- Holds eight small linear motors, which lift the nozzles of a placement head.
- Datum: head's middle x 0, front of the head plate y 0, motors' lower end z 0.
- Motors: 24 across, z 0 to 80, glued in; axes at x ±13 and ±39, y 22 and 58. Each row has a foot up to z 29.
- Rods: 10 across, rising to z 128, put in from above; a tail 4 across goes on through the seal. Air above them must escape.
- Plate: M4 threads at x ±70, z 42 and 98; a vertical groove 12 wide, 2.2 deep, at x 0.
- On top, at z 130: a flat rubber seal under a manifold, held by M4 screws at x ±26, y 8 and 72.
- Two circuit boards, one on each side: backs at x ±65, M3 at y 21 and 83, z 70.
- A cover leaves 96 in front of the plate.
- Loads: 36 N per motor, 20 m/s² sideways. Indoors. 600 a year.

Eight axes must stay parallel and in line with the nozzles below, so all the motor seats are bored in one set-up in a solid block of 6061. Aluminium is light on a head that accelerates at 20 m/s², and carries the motors' heat away.

The block is 118 wide, 87 deep and 100 high, from z 30 to the seal. Seats of 24.1 go 50 deep from below and leave 1.9 between neighbours. Above them, bores of 11 pass the rods. Four cross bores of 18 let the air out as the rods rise; they stop 12 short of the plate, so the back stays whole.

Ears 6 thick widen the back to 152 and take the plate's screws outside the body. A tongue of 11.97 sits in the plate's groove and sets the block sideways. Two ribs on each side, 6 high, carry a board without loose spacers. Squaring the six sides leaves tongue, ears and ribs standing.

Without screw holes the block can't be fixed to the plate, nor carry manifold or boards, so it has twelve. Four of 4.5 go through the ears at x ±70, z 42 and 98. Four M4 threads in the top, at x ±26, y 8 and 72, take the manifold's screws; their holes are 10 deep and end 6 above the cross bores. Each rib has an M3 thread at z 70, in a hole 6 deep. The model shows the threads as plain holes of their tapping drills, 3.3 and 2.5.

The model, in CadQuery:

```python
"""Motor block. The stators sit in it from below. Cross bores vent the rods' ends, and two ribs on each side carry a board.

Drawn in the machine's coordinates: the front of the head plate is y -83, with the block toward -y, and the motors' lower end is z 1130.
"""

import cadquery as cq

STANDOFF = 6
RAIL_15 = dict(wide=15, high=15, waist=11, screw=4, sink=5.5, top=28, gap=4.5, block=(61, 34), holes=(26, 26), thread=4, deep=6)
BEAM_W = 90
X_RAIL_Y = -BEAM_W / 2
PLATE_Y = X_RAIL_Y - RAIL_15["top"]
PLATE_T = 10
TONGUE = (12, 2)
BLOCK_Y = (PLATE_Y - PLATE_T - 80, PLATE_Y - PLATE_T)
NOZZLE_PITCH = 26
ROWS_Y = (-141, -105)
STATOR_D, STATOR_Z, AIR_GAP, MOTOR_BLOCK_Z, MOTOR_BLOCK_W, EAR_T, EARS_W = 24, (1130, 1210), 0.5, (1160, 1260), 118, 6, 152
ROD_D = 10
VENT = (18, 1235)
HEAD_BOARD_HOLES = ((-31, -14), (31, -14))
HEAD_BOARD_AT = (-135, 1214)
BOARD_RIB_W = 7
PLATE_SCREWS, PLATE_SCREWS_Z = (140, 56), 1200
MANIFOLD_BOLTS, MANIFOLD_BOLT_DEPTH = (52, 64), 10
CLEAR_M4, DRILL_M4, DRILL_M3 = 4.5, 3.3, 2.5  # threads are drawn as their tapping drills


def row(centre, pitch, count):
    return [centre + pitch * (k - (count - 1) / 2) for k in range(count)]


NOZZLES = [(x, y) for y in ROWS_Y for x in row(0, NOZZLE_PITCH, 4)]

depth = (BLOCK_Y[0] - 7, BLOCK_Y[1])
height = MOTOR_BLOCK_Z[1] - MOTOR_BLOCK_Z[0]
bottom = cq.Workplane("XY", origin=(0, 0, MOTOR_BLOCK_Z[0]))

body = bottom.center(0, sum(depth) / 2).rect(MOTOR_BLOCK_W, depth[1] - depth[0]).extrude(height)
ears = bottom.center(0, BLOCK_Y[1] - EAR_T / 2).rect(EARS_W, EAR_T).extrude(height)
ribs = (
    bottom.pushPoints([(0, HEAD_BOARD_AT[0] + u) for u, _ in HEAD_BOARD_HOLES])
    .rect(MOTOR_BLOCK_W + 2 * STANDOFF, BOARD_RIB_W)
    .extrude(height)
)
tongue = bottom.center(0, BLOCK_Y[1] + TONGUE[1] / 2).rect(TONGUE[0] - 0.03, TONGUE[1]).extrude(height)
body = body.union(ears).union(ribs).union(tongue)

stators = bottom.pushPoints(NOZZLES).circle((STATOR_D + 0.1) / 2).extrude(STATOR_Z[1] - MOTOR_BLOCK_Z[0])
rods = bottom.pushPoints(NOZZLES).circle(ROD_D / 2 + AIR_GAP).extrude(height)
vents = (
    cq.Workplane("XZ", origin=(0, depth[0], 0))
    .pushPoints([(x, VENT[1]) for x in row(0, NOZZLE_PITCH, 4)])
    .circle(VENT[0] / 2)
    .extrude(-(ROWS_Y[1] + ROD_D - depth[0]))
)

# Screw holes: through the ears for the plate, M4 in the top for the manifold, M3 in the ribs for the boards
plate_screws = (
    cq.Workplane("XZ", origin=(0, BLOCK_Y[1], PLATE_SCREWS_Z))
    .rarray(*PLATE_SCREWS, 2, 2)
    .circle(CLEAR_M4 / 2)
    .extrude(EAR_T)
)
manifold_screws = (
    cq.Workplane("XY", origin=(0, sum(ROWS_Y) / 2, MOTOR_BLOCK_Z[1]))
    .rarray(*MANIFOLD_BOLTS, 2, 2)
    .circle(DRILL_M4 / 2)
    .extrude(-MANIFOLD_BOLT_DEPTH)
)
body = body.cut(plate_screws).cut(manifold_screws)
for side in (1, -1):
    board_screws = (
        cq.Workplane("YZ", origin=(side * (MOTOR_BLOCK_W / 2 + STANDOFF), *HEAD_BOARD_AT))
        .pushPoints(HEAD_BOARD_HOLES)
        .circle(DRILL_M3 / 2)
        .extrude(-side * STANDOFF)
    )
    body = body.cut(board_screws)

result = body.cut(stators).cut(rods).cut(vents)
```
